- Upright screen between the food and the fan bay of a dehydrator. It guides the air and stops the trays at the back.
- Space to close: 302 mm wide between two side walls, 242.8 mm high between floor and ceiling. All four are thin sheet that it joins.
- Datum: middle of the face toward the food.
- Fan: 175 mm across, on the centre, blades from 9.8 mm behind the datum. It blows toward the food.
- Ring heater: 8 mm tube on a 100 mm radius, 42 mm behind the datum, at up to 550 °C. The food should not face it.
- Air goes out through the middle (12,000 mm² or more) and comes back along both side walls (8,000 mm² or more in all).
- A 12 mm test finger must not pass.
- Tray rims knock against the face. Damp air at 70 °C, food contact.
- Yearly number: 30,000.

One sheet has to be open for the fan, shut before the heater and open again at the walls. The grille therefore stops at about 86 mm radius, just inside the fan's. It is made of 7 mm slots with 3 mm webs and opens about 14,400 mm². The return slots start 114 mm from the middle: 19 on each side, 32 × 8 mm, about 9,200 mm² together. Between the two the sheet is blank, and the heater tube, from 96 to 104 mm, lies behind that band. The widest slot is 8 mm, well under the test finger.

The material is 0.5 mm stainless 304, since trays and food touch it. It is blanked, flanged and pierced from the food's side, so burrs point toward the fan. Flanges of 12 mm turn back on all four edges; they stiffen the slotted sheet and give the spot welds their land on walls, floor and ceiling.

CAD program (CadQuery, mm):

```python
"""Fan guard."""

import cadquery as cq

FOOT_H = 20
T, THIN, BEND_R = 0.6, 0.5, 0.6  # cabinet sheet, sheet inside the chamber, inside radius
LIP = 12
NOTCH = 1.6
FLOOR = FOOT_H + 2 * T
CEILING = 264
LINER_X = 151
ROOM_H = CEILING - FLOOR
GRILLE_R = 84
GRILLE_MID = 50
GRILLE_WEB = 3
GRILLE_SLOT = 7


def row(count, pitch):
    return [(k - (count - 1) / 2) * pitch for k in range(count)]


GRILLE_PITCH, GRILLE_IN = GRILLE_SLOT + GRILLE_WEB, GRILLE_MID / 2 + GRILLE_WEB
GRILLE_ROWS = [(y, round((GRILLE_R ** 2 - y ** 2) ** 0.5) - GRILLE_IN) for y in row(15, GRILLE_PITCH)]


def guard_form(inset):
    """What lies under a panel with four flanges folded down: under its face at inset 0, under its back at inset THIN."""
    return (
        cq.Workplane("XY", origin=(0, 0, -inset))
        .rect(2 * (LINER_X - inset), ROOM_H - 2 * inset)
        .extrude(inset - LIP)
        .faces(">Z")
        .edges()
        .fillet(BEND_R + THIN - inset)
    )


cuts = cq.Workplane("XY").rarray(1, GRILLE_PITCH, 1, 17).slot2D(GRILLE_MID, GRILLE_SLOT)
for y, long in GRILLE_ROWS:
    cuts = cuts.pushPoints([(side * (GRILLE_IN + long / 2), y) for side in (-1, 1)]).slot2D(long, GRILLE_SLOT)
cuts = (
    cuts.pushPoints([(side * 130, y) for side in (-1, 1) for y in row(19, 11)])
    .slot2D(32, 8)
    .rarray(2 * LINER_X, ROOM_H, 2, 2)
    .rect(2 * NOTCH, 2 * NOTCH)
    .extrude(-LIP)
)

result = guard_form(0).cut(guard_form(THIN)).cut(cuts)
```
